This part closes the rear of a robot joint reducer and carries one end of its 5,600 rpm shaft. We need 3,000 a year. Heights run forward from its outer face.

- The robot link seats on the outer face and centres it in a 115 mm bore.
- A gear brim, 110 mm outside, 88 mm bore and 3 mm thick, seats at 4 mm. A ring of 110 mm follows from 7 mm. Both must be centred here.
- From the brim a 0.3 mm diaphragm runs inward at 6.7 mm to a barrel of 60 mm bore, which flexes 0.32 mm a side. Neither may be touched.
- Ball bearing 40 x 52 x 7 mm: rear face at 8.6 mm, on a selected shim of about 0.5 mm; thrust 130 N. Its inner ring, 44.2 mm outside, must run free.
- Shaft seal 38 x 45 x 5 mm, fitted from outside.
- O-ring 90 x 1.5 mm against the brim.
- Twelve M4 bolts and four M3 button-head screws on 102 mm, each screw midway between bolts.

The part is a thin plate with a tall hub and a rim. Turned from a solid disc, about 70% would become chips, so it is forged in C45 and then turned.

The hub ends at 15 mm, inside the flexing barrel. Its outside stays as forged, with 5° of draft, and narrows to 56 mm, which leaves 2 mm of wall round the bearing and 2 mm of air to the barrel at that end. The floor between hub and brim also stays as forged, sunk 0.5 mm below the turned seat.

The rim is 2.5 mm thick and stands 6.5 mm above the seat, so it centres the 3 mm brim and 3.5 mm of the ring. Its bore and the bearing seat are turned in one chucking, which keeps the shaft true to the gear.

A lip 0.9 mm thick stops the seal. The shim's shoulder starts at 48.5 mm, clear of the bearing's inner ring. The O-ring groove is 1.2 mm deep and squeezes the cord by a fifth. Counterbores 2 mm deep keep the screw heads below the link's face.

The part in FreeCAD (millimetres):

```python
"""Rear cover."""

import math
import FreeCAD as App
import Part
from FreeCAD import Vector

EDGE = 0.5  # chamfer of outside edges
LEAD_IN = 0.3  # chamfer at the mouths of the seats
HOLE_EDGE = 0.2  # chamfer of holes
BOLT_HOLE = 4.5  # ISO 273 clearance for M4
HOUSING_PCD, HOUSING_BOLTS = 102, 12
SCREWS = 4
SCREW_HOLE = 3.4  # ISO 273 clearance for M3
REAR_SINK_D = 6.5
REAR_SINK = 2
HOUSING_BOLT_START = 180 / HOUSING_BOLTS  # each screw stands midway between two bolts
BEARING_OD = 52
SHAFT_SEAL_OD = 45
SEAL_SINK = 0.3
SEAL_W = 5
SEAL_SEAT = SEAL_W + SEAL_SINK
BOSS_ORING = (90, 1.5)
BOSS_GROOVE = (2, 1.2)
RIM_D, RIM_W = 115, 10.5
REAR_PLATE = 4
HUB_D, HUB_H, HUB_FILLET, HUB_DRAFT = 56, 15, 3, 5  # its outside stays as forged
TROUGH_D, TROUGH = 87, 0.5  # sunk below the gear brim's seat and left as forged
HUB_FOOT_D = HUB_D + 2 * (HUB_H - REAR_PLATE + TROUGH) * math.tan(math.radians(HUB_DRAFT))
SEAL_STOP_D, SEAL_STOP_W = 41, 0.9  # the lip that the shaft seal is pressed against
RING_RELIEF_D = 48.5
SHIM_SEAT = 8  # from the outer face
OUTER_D = 110
Z_REAR_STOP = SEAL_SEAT + SEAL_STOP_W
AXIS = Vector(0, 0, 1)


def section(*corners):
    """Half the section of a turned piece, through corners given as (diameter, z)."""
    points = [Vector(d / 2, 0, z) for d, z in corners]
    return Part.Face(Part.makePolygon(points + points[:1]))


def turned(half):
    """The solid that half a section sweeps around the axis."""
    return half.revolve(Vector(0, 0, 0), AXIS, 360)


def rims(shape, *places):
    """The round edges at (diameter, z)."""
    return [edge for edge in shape.Edges if isinstance(edge.Curve, Part.Circle)
            and any(abs(2 * edge.Curve.Radius - d) + abs(edge.Curve.Center.z - z) < 1e-4 for d, z in places)]


def face_groove(oring, groove, z):
    """The section of an O-ring's groove that reaches forward from z."""
    middle, (width, depth) = sum(oring), groove
    return section((middle - width, z), (middle + width, z), (middle + width, z + depth), (middle - width, z + depth))


def on_circle(diameter, count, start=0):
    """Points spaced evenly around the axis, on the outer face."""
    angles = [math.radians(start + i * 360 / count) for i in range(count)]
    return [Vector(diameter / 2 * math.cos(a), diameter / 2 * math.sin(a), 0) for a in angles]


floor = REAR_PLATE - TROUGH
cover = turned(section(
    (SHAFT_SEAL_OD, 0), (RIM_D, 0), (RIM_D, RIM_W), (OUTER_D, RIM_W), (OUTER_D, REAR_PLATE),
    (TROUGH_D, REAR_PLATE), (TROUGH_D - 2 * TROUGH, floor), (HUB_FOOT_D, floor), (HUB_D, HUB_H),
    (BEARING_OD, HUB_H), (BEARING_OD, SHIM_SEAT), (RING_RELIEF_D, SHIM_SEAT), (RING_RELIEF_D, Z_REAR_STOP),
    (SEAL_STOP_D, Z_REAR_STOP), (SEAL_STOP_D, SEAL_SEAT), (SHAFT_SEAL_OD, SEAL_SEAT)))
cover = cover.makeFillet(HUB_FILLET, rims(cover, (HUB_FOOT_D, floor)))
cover = cover.makeChamfer(EDGE, rims(cover, (RIM_D, 0), (RIM_D, RIM_W)))
cover = cover.makeChamfer(LEAD_IN, rims(cover, (SHAFT_SEAL_OD, 0), (OUTER_D, RIM_W), (BEARING_OD, HUB_H)))
cover = cover.cut(turned(face_groove(BOSS_ORING, BOSS_GROOVE, REAR_PLATE - BOSS_GROOVE[1])))

holes = []
for p in on_circle(HOUSING_PCD, HOUSING_BOLTS, HOUSING_BOLT_START):
    holes.append(Part.makeCylinder(BOLT_HOLE / 2, HUB_H, p, AXIS))
    holes.append(Part.makeCone(BOLT_HOLE / 2 + HOLE_EDGE, BOLT_HOLE / 2, HOLE_EDGE, p, AXIS))
for p in on_circle(HOUSING_PCD, SCREWS):
    holes.append(Part.makeCylinder(SCREW_HOLE / 2, HUB_H, p, AXIS))
    holes.append(Part.makeCylinder(REAR_SINK_D / 2, REAR_SINK, p, AXIS))
cover = cover.cut(holes)

result = cover.removeSplitter()
Part.show(result)
```
